- Seals the joint between a crawler's deck and the flange of an open well that hangs under it. Wash water stands in the well; electronics lie outside it.
- Datum: the machine's middle line (y 0); x to the rear.
- Flange: x -38 to 113, y ±35, corner radii 8. The deck has a recess of the same outline.
- The deck's opening, to be kept clear: x -29 to 109, 42 wide, front corners of radius 8, rear end a half circle.
- Metal stop rings hold the two faces 2 mm apart: 6 mm outside at x -16 and 62, y ±26.5; 7 mm outside at x 105, y ±19.
- The well is taken off with the deck, and the seal should stay in place.
- IP67; 400 a year.

The faces stop at 2 mm, so the seal has to fill that gap without needing much screw force. Closed-cell EPDM foam, 3 mm thick, is squeezed by a third. Solid rubber would resist that squeeze far more, and there are only six screws round a 151 mm flange.

It is cut from self-adhesive sheet, which needs no mould, and sticks in the deck's recess. The outline fills the recess, and the inner edge follows the deck's opening, so the foam doesn't stand in it.

The holes match the stop rings' outside, so the screws clamp on metal and the foam can't be overtightened. The narrowest places are about 1 mm of foam between the rear rings and the opening, and 2.5 mm at the other four rings. The piece has to be laid in carefully there.

The model, in CadQuery:

```python
"""Well gasket."""

import cadquery as cq

SIDES = (-1, 1)
GASKET_T = 3
STOP_DS = {3: (3.2, 6), 4: (4.2, 7), 5: (5.2, 8)}  # rings in the holes of the well's gaskets, on which the screws clamp
PEDESTAL_SCREWS = [(105, s * 19) for s in SIDES]
OPENING_X, OPENING_W, OPENING_R, DECK_OPENING_X = (-23, 109), 42, 8, -29  # the deck's opening runs further forward than the well's, as the actuator leans that way when the crawler's arm is low
WELL_FLANGE_X = (-38, 113)
WELL_FLANGE_W = 70
WELL_SCREWS = [(x, y) for x in (-16, 62) for y in (-26.5, 26.5)]


def opening(start):
    """The actuator's way through the deck and down the well."""
    back, half = OPENING_X[1] - OPENING_W / 2, OPENING_W / 2
    return (
        cq.Workplane("XY")
        .moveTo(start, -half)
        .lineTo(back, -half)
        .threePointArc((back + half, 0), (back, half))
        .lineTo(start, half)
        .close()
        .extrude(GASKET_T)
        .edges("|Z")
        .edges("<X")
        .fillet(OPENING_R)
    )


def well_flange():
    front, back = WELL_FLANGE_X
    return (
        cq.Workplane("XY")
        .moveTo((front + back) / 2, 0)
        .rect(back - front, WELL_FLANGE_W)
        .extrude(GASKET_T)
        .edges("|Z")
        .fillet(OPENING_R)
    )


stops = (
    cq.Workplane("XY")
    .pushPoints(WELL_SCREWS)
    .circle(STOP_DS[3][1] / 2)
    .extrude(GASKET_T)
    .pushPoints(PEDESTAL_SCREWS)
    .circle(STOP_DS[4][1] / 2)
    .extrude(GASKET_T)
)

gasket = well_flange().cut(opening(start=DECK_OPENING_X)).cut(stops)

result = gasket
```
